This part links a servo to the turntable of a tabletop sun tracker and holds the turntable to its ball bearing. Take heights from the lower face of the bearing's inner ring, on the vertical axis. The ring has a 35 mm bore, a face out to 37.8 mm and is 5 mm thick; a loose 2 mm ring lies on it, and the turntable's underside is at 7 mm. The turntable has a 13.4 mm socket 2 mm deep and M2 threads at radius 13.6 mm (40°, 140°, 270°).

From below comes the servo's gear tower, up to 0.2 mm and 8.8 mm in radius. Its two-armed horn lies between 3.6 and 5.2 mm, 30 mm long and 5 mm wide at the tips, along 0°. A flat bundle of leads passes at 90°, radius 13.5 mm, through a 9.5 x 4.8 mm way. A bracket 2.4 mm below the ring limits the depth. Peak torque is 180 N mm, knocks 1.65 N m. Prints hold 0.2 mm; 200 a year.

The knocks must go into the bearing, so the hub grips the inner ring between a 1.6 mm flange and the turntable. The shoulder round its pilot stops 0.6 mm short of the turntable, so that the three screws close on the ring before the plastic meets. A journal printed 0.2 mm long and a loose ring 0.2 mm thin take 0.4 mm of that and leave 0.2 mm; with a gap of only 0.2 mm they would leave the bearing 0.2 mm slack. The pilot stands 2 mm over the shoulder, and so reaches 1.4 mm into its socket.

It is printed in PETG on its flange, with the journal upright. Since a print holds only 0.2 mm, the journal is printed 0.5 mm larger in diameter than drawn and milled to 34.98 mm for a push fit. A 13 mm pilot centres the turntable.

The horn lies in a slot with 0.1 mm a side. It drives by its flanks, 180 / 25 = 7 N at each arm, and slides freely along the axis, so the servo's height never loads its shaft. The hollow over the gear tower has a 45° roof, which prints without support. The M2 heads are countersunk into the underside, clear of the bracket.

The model, in OpenSCAD:

```openscad
// Pan hub, flange down. Z = 0 is the flange's underside, 1.6 mm below the inner ring's lower face; constants ending in _Z count from the tracker's foot.

$fn = 180;
eps = 0.01;

PLAY = 0.2;  // a side, round bought parts in printed pockets
LEAD_IN = 0.4;
CLEAR_D = 2.4;
SUNK_HEAD_D = 4.48;  // ISO 10642, M2
TOWER_H = 28.5;
BUMP_D = 5.6;
BUMP_X = 6;
HORN_W = 7.2;
PAN_HORN_ARM = 12.5;
PAN_HORN_TIP = 5;
PAN_HORN_PLAY = 0.1;
CONE_H = 38;
BEARING_ID = 35;
BEARING_T = 5;
INNER_RING_D = 37.8;
SEAT_PLAY = 0.02;  // a push fit, on the seats' diameters
NIP = 0.6;  // the gap that lets screws clamp a ring, even with two prints 0.2 out
LIP_T = 1.2;
GAP_RING_T = 2;
BEARING_Z = CONE_H - LIP_T - BEARING_T;
HUB_FLANGE_T = 1.6;
HUB_PILOT_D = 13;
HUB_PILOT_H = 2;
HUB_SCREW_R = 13.6;
HUB_SCREW_ANGLES = [40, 140, 270];
HUB_Z = BEARING_Z - HUB_FLANGE_T;
PAN_SERVO_Z = 3.5;
WAY_HUB_R = 13.5;
WAY_W = 4.8;
WAY_L = 9.5;
TABLE_Z = BEARING_Z + BEARING_T + GAP_RING_T;

top = TABLE_Z - NIP - HUB_Z;
journal = (BEARING_ID - SEAT_PLAY) / 2;
room_r = BUMP_X + BUMP_D / 2 + 3 * PLAY;
room_h = PAN_SERVO_Z + TOWER_H + 3 * PLAY - HUB_Z;

// a cut right through, with a lead-in at the underside; takes a convex outline
module opening() {
    translate([0, 0, -eps])
        linear_extrude(top + HUB_PILOT_H + 2 * eps) children();
    hull() {
        translate([0, 0, -eps])
            linear_extrude(eps) offset(delta = LEAD_IN) children();
        linear_extrude(LEAD_IN) children();
    }
}

module pan_horn(play = 0) {
    root = HORN_W / 2 + play;
    tip = PAN_HORN_TIP / 2 + play;
    opening() circle(root);
    opening() polygon([
        [-PAN_HORN_ARM, -tip], [0, -root], [PAN_HORN_ARM, -tip],
        [PAN_HORN_ARM, tip], [0, root], [-PAN_HORN_ARM, tip]
    ]);
    for (x = [-PAN_HORN_ARM, PAN_HORN_ARM])
        opening() translate([x, 0]) circle(tip);
}

module way() {
    opening() hull()
        for (side = [-1, 1])
            translate([side * (WAY_L - WAY_W) / 2, WAY_HUB_R]) circle(d = WAY_W);
}

module screw_hole() {
    translate([0, 0, -eps]) {
        cylinder(d = CLEAR_D, h = top + 2 * eps);
        cylinder(r1 = SUNK_HEAD_D / 2 + eps, r2 = 0, h = SUNK_HEAD_D / 2 + eps);
    }
}

difference() {
    // hollow over the servo's gear tower, with a roof at 45 degrees
    rotate_extrude() polygon([
        [room_r + LEAD_IN, 0],
        [INNER_RING_D / 2 - LEAD_IN, 0],
        [INNER_RING_D / 2, LEAD_IN],
        [INNER_RING_D / 2, HUB_FLANGE_T],
        [journal, HUB_FLANGE_T],
        [journal, top - LEAD_IN],
        [journal - LEAD_IN, top],
        [HUB_PILOT_D / 2, top],
        [HUB_PILOT_D / 2, top + HUB_PILOT_H - LEAD_IN],
        [HUB_PILOT_D / 2 - LEAD_IN, top + HUB_PILOT_H],
        [HORN_W / 2, top + HUB_PILOT_H],
        [HORN_W / 2, room_h + room_r - HORN_W / 2],
        [room_r, room_h],
        [room_r, LEAD_IN]
    ]);

    // the horn drives by its flanks and is free along the axis
    pan_horn(PAN_HORN_PLAY);
    way();

    for (angle = HUB_SCREW_ANGLES)
        rotate([0, 0, angle]) translate([HUB_SCREW_R, 0, 0]) screw_hole();
}
```
